Cloth is needed over the thumb's knuckle of an air-driven glove. Take x along the thumb and y across it, positive away from the fingers, in mm from the middle of the rear actuator block. The blocks, 19 x 18, are sewn on top at x 0 and 34.3, and tip on the cloth with up to 0.19 N m. The rear one is sewn through the cloth to a stiff acetal backing, 25 x 11 x 1.2, which lies under the cloth from x -17 to 8 and spreads that load. Between them the joint bends 45° about a line at x 17, 7.5 below the cloth's top; the thumb is 19 wide. The next strip, 2 thick, is tucked under from x 25.3 to 41.3. At the rear the piece is sewn to the side of the glove's back, along a line from (-20, 5.5) to (1.5, -25), where that side rises at 57°. The web toward the index finger should be covered to about y -35. We need 20,000 a year.

Bending 45° about a line 7.5 mm down lengthens the top by 0.79 x 7.5 = 6 mm, so the material has to stretch: a 2 mm laminate of foam between knits. The shape is flat but for its edges, so it is die-cut and the edges are rolled over a warm form.

Over the thumb it is 23 mm wide, which leaves 19 mm inside. Over the lap the next strip's sides take 2 mm each and leave 15 mm for the 19 mm thumb; both strips are open below there, and their soft sides have to spread by 2 mm each. The sides roll down with a 6 mm radius to a rim 8 mm below the top, about level with the joint, where bending hardly stretches it.

Toward the fingers the cloth widens into a gusset that reaches y -35 and covers the web. On that side the roll starts only at x 14, ahead of the gusset. Along the rear seam a 9 mm flap is turned up by 57°, so it lies flat on the back's side for sewing. The front ends at x 41.3, which gives the 16 mm lap over the next strip.

CAD program (CadQuery, mm):

```python
"""Thumb knuckle strip."""

import math
import cadquery as cq

BELLOWS_L = 9 * 1.7
LONG_ANCHOR = 19
CLOTH = 2
STRIP_R, STRIP_DEPTH = 6, 8  # a strip's shoulders, and its rim, which is level with the finger's joints
THUMB_SEAM, THUMB_WEB, FLAP_ANGLE, FLAP_L = [(-20, 5.5), (1.5, -25)], [(10, -35), (16, -28), (11, -5.5)], 57, 9
LAP_FRONT = 7
STRIP_WIDTH = 11.5  # half width

END = LONG_ANCHOR + BELLOWS_L + LAP_FRONT
ROLL_Y = STRIP_WIDTH - STRIP_R  # the line along which an edge rolls down
WEB_END = THUMB_WEB[-1][0] + 3


def rolled_edge(side, start):
    """An edge of the strip, rolled down round the finger."""
    inner_r = STRIP_R - CLOTH
    diagonal = math.sqrt(0.5)
    return (
        cq.Workplane("YZ", origin=(start, 0, 0))
        .moveTo(side * ROLL_Y, 0)
        .threePointArc(
            (side * (ROLL_Y + STRIP_R * diagonal), STRIP_R * (diagonal - 1)),
            (side * STRIP_WIDTH, -STRIP_R),
        )
        .lineTo(side * STRIP_WIDTH, -STRIP_DEPTH)
        .lineTo(side * (STRIP_WIDTH - CLOTH), -STRIP_DEPTH)
        .lineTo(side * (STRIP_WIDTH - CLOTH), -STRIP_R)
        .threePointArc(
            (side * (ROLL_Y + inner_r * diagonal), inner_r * diagonal - STRIP_R),
            (side * ROLL_Y, -CLOTH),
        )
        .close()
        .extrude(END - start)
    )


def seam_flap():
    """The flap that bends up along the thumb's seam."""
    (ax, ay), (bx, by) = THUMB_SEAM
    dx, dy = bx - ax, by - ay

    def bend(radius, angle):
        turn = math.radians(angle)
        return radius * math.sin(turn), 2 * CLOTH - radius * math.cos(turn)

    return (
        cq.Workplane(cq.Plane(origin=(bx, by, -CLOTH), xDir=(dy, -dx, 0), normal=(-dx, -dy, 0)))
        .moveTo(0, 0)
        .threePointArc(bend(2 * CLOTH, FLAP_ANGLE / 2), bend(2 * CLOTH, FLAP_ANGLE))
        .polarLine(FLAP_L, FLAP_ANGLE)
        .polarLine(CLOTH, FLAP_ANGLE + 90)
        .lineTo(*bend(CLOTH, FLAP_ANGLE))
        .threePointArc(bend(CLOTH, FLAP_ANGLE / 2), (0, CLOTH))
        .close()
        .extrude(math.hypot(dx, dy))
    )


# The cloth over a knuckle: flat under the anchors, its edges rolled down round the finger
top = [*THUMB_SEAM, *THUMB_WEB, (END, -ROLL_Y), (END, ROLL_Y)]
result = (
    cq.Workplane("XY", origin=(0, 0, -CLOTH))
    .polyline(top)
    .close()
    .extrude(CLOTH)
    .union(rolled_edge(-1, WEB_END))
    .union(rolled_edge(1, 0))
    .union(seam_flap())
)
```
